The seat frame of a tumbling ride pod hangs between two side rings on four steel cross tubes. The tubes are 38 mm in diameter with a 3 mm wall, and each end butts square against a ring 10 mm thick. An M12 × 30 bolt comes through the ring on the tube's axis, and the tube's end must give it a thread. As the pod turns over, the rider's 1.2 kN may fall on a single joint from any direction, including straight out of the tube. The bolts may be undone for service. 96 tube ends a year, indoors.

The tube has no metal on its axis, so I fill its end with a short turned plug of S235, the grade that welds easily to a steel tube. It is 31.8 mm across for a 32 mm bore, which slides in by hand.

The bolt reaches 20 mm past the ring. A plug 22 mm long, tapped M12 right through, uses all of that thread.

It sits flush with the tube's end, so the bolt's clamping force goes straight from plug to ring and hardly through the weld. A 1.5 mm chamfer leaves a groove for that weld, which can be dressed flat. With a throat of about 1 mm round 100 mm of edge, a pull of 1.2 kN gives about 12 MPa. Both ends have the chamfer, so the plug can't go in the wrong way round.

CAD program (build123d, mm):

```python
"""Tube plug."""

from functools import cache
from build123d import *

BAR_D = 38
BAR_T = 3
PLUG_L = 22


def turned(points, edge=0.5):
    """The half section of a round piece, as radius and height, with its outer corners broken."""
    corners, out = [Vector(p) for p in points], []
    for before, point, after in zip(corners[-1:] + corners, corners, corners[1:] + corners[:1]):
        a, b = (point - before).normalized(), (after - point).normalized()
        out += [point - a * edge, point + b * edge] if edge and point.X > 0 and a.cross(b).Z > 0.99 else [point]
    with BuildSketch(Plane.XZ) as sketch:
        Polygon(*[(p.X, p.Y) for p in out], align=None)
    return sketch.sketch


@cache
def make_tube_plug():
    r = BAR_D / 2 - BAR_T - 0.1
    with BuildPart() as plug:  # its chamfer takes the weld
        revolve(turned([(0, -PLUG_L), (r, -PLUG_L), (r, 0), (0, 0)], 1.5), Axis.Z)
        Hole(12 / 2)
    return plug.part


result = make_tube_plug()
```
